The front wall of a small lifting tower carries the front of its lid, from which two arm motors of 0.22 kg each hang. It also holds a stop bar.

Floor and lid are 70 mm apart, and the floor is 68 mm wide. Both are fixed by M2.5 × 10 screws at 20 mm each side of the middle, 2.5 mm behind the wall's front face. These enter 5 mm from the floor and 7 mm from the lid.

Heights are from the floor's top. The stop bar, 9.5 mm wide, lies upright on the front with its back 1 mm behind the wall's face, on M3 screws at 31.5 and 51 mm that enter 3.3 mm. At the end of the lift it takes 45 N downwards, up to 9 mm in front of the wall. Two cover blocks behind the wall are held from the front by M2 screws, 31.7 mm each side, at 28.5 mm.

300 a year, wiped with ethanol.

A flat plate is enough, since floor and lid hold it at both ends. I mill it from aluminium, 68 × 70 mm, and nickel plate it because it is wiped.

The end screws decide the thickness. They sit 2.5 mm behind the face, so 5 mm puts them in the middle with 1.25 mm of metal on each side of the thread. The threads are 8 mm deep, enough for the lid's 7 mm.

The stop bar lies in an upright groove, 12 mm wide and 1 mm deep. The groove ends 14 mm short of the end screws' axes and leaves 4 mm of metal, which holds the M3 screws' 3.3 mm of thread. The 45 N act at most 11.5 mm from the wall's middle, so they bend it with about 520 N mm, or 2 MPa.

The cover blocks' screws pass through plain 2.4 mm holes near the edges.

The part in build123d (millimetres):

```python
"""Tower front."""

from build123d import *

TOWER_W, TOWER_Y, TOWER_Z, TOWER_T, TOWER_H = 68, (22, 98), 118, 5, 70
LID_Z = TOWER_Z + TOWER_T + TOWER_H
BLOCK_T = 4.6
BLOCK_X = (TOWER_W - BLOCK_T) / 2
BLOCK_SCREW_Z = 151.5
FRONT_SCREWS = [(x, TOWER_Y[0] + TOWER_T / 2) for x in (-20, 20)]
STRIP_SCREW_Z = (154.5, 174)
STRIP_GROOVE = 1
PITCH = {2: 0.4, 2.5: 0.45, 3: 0.5, 4: 0.7, 5: 0.8, 16: 1}
CLEAR = {2: 2.4, 2.5: 2.9, 3: 3.4, 4: 4.5}
CUT = Mode.SUBTRACT
FACING = {"+z": Rot(), "-z": Rot(X=180), "+x": Rot(Y=90), "-x": Rot(Y=-90), "+y": Rot(X=-90), "-y": Rot(X=90)}


def at(points, z=0, facing="+z"):
    """Places at plan points and one height, or at points in space, with their z axis facing one way."""
    return [Pos(*(*p, z)[:3]) * FACING[facing] for p in points]


def about(centre, points):
    return [(centre[0] + x, centre[1] + y) for x, y in points]


def tapped(d, depth):
    """A blind thread over its pilot hole."""
    CounterBoreHole((d - PITCH[d]) / 2, d / 2, depth, depth + 2 * PITCH[d])


def block(xs, ys, radius=0, mode=Mode.ADD):
    """A rectangle between two x and two y."""
    with Locations((sum(xs) / 2, sum(ys) / 2)):
        size = abs(xs[1] - xs[0]), abs(ys[1] - ys[0])
        RectangleRounded(*size, radius, mode=mode) if radius else Rectangle(*size, mode=mode)


low = LID_Z - TOWER_H
with BuildPart() as front:
    with BuildSketch():
        block((-TOWER_W / 2, TOWER_W / 2), (0, TOWER_T))
        Rectangle(12, 2 * STRIP_GROOVE, mode=CUT)
    extrude(amount=TOWER_H)
    with Locations(at([(0, 0, z - low) for z in STRIP_SCREW_Z], facing="-y")):
        Hole(3 / 2)
    with Locations(at([(-BLOCK_X, 0), (BLOCK_X, 0)], BLOCK_SCREW_Z - low, "-y")):
        Hole(CLEAR[2] / 2)
    ends = about((0, -TOWER_Y[0]), FRONT_SCREWS)
    with Locations(at(ends, TOWER_H) + at(ends, 0, "-z")):
        tapped(2.5, 8)

result = front.part
```
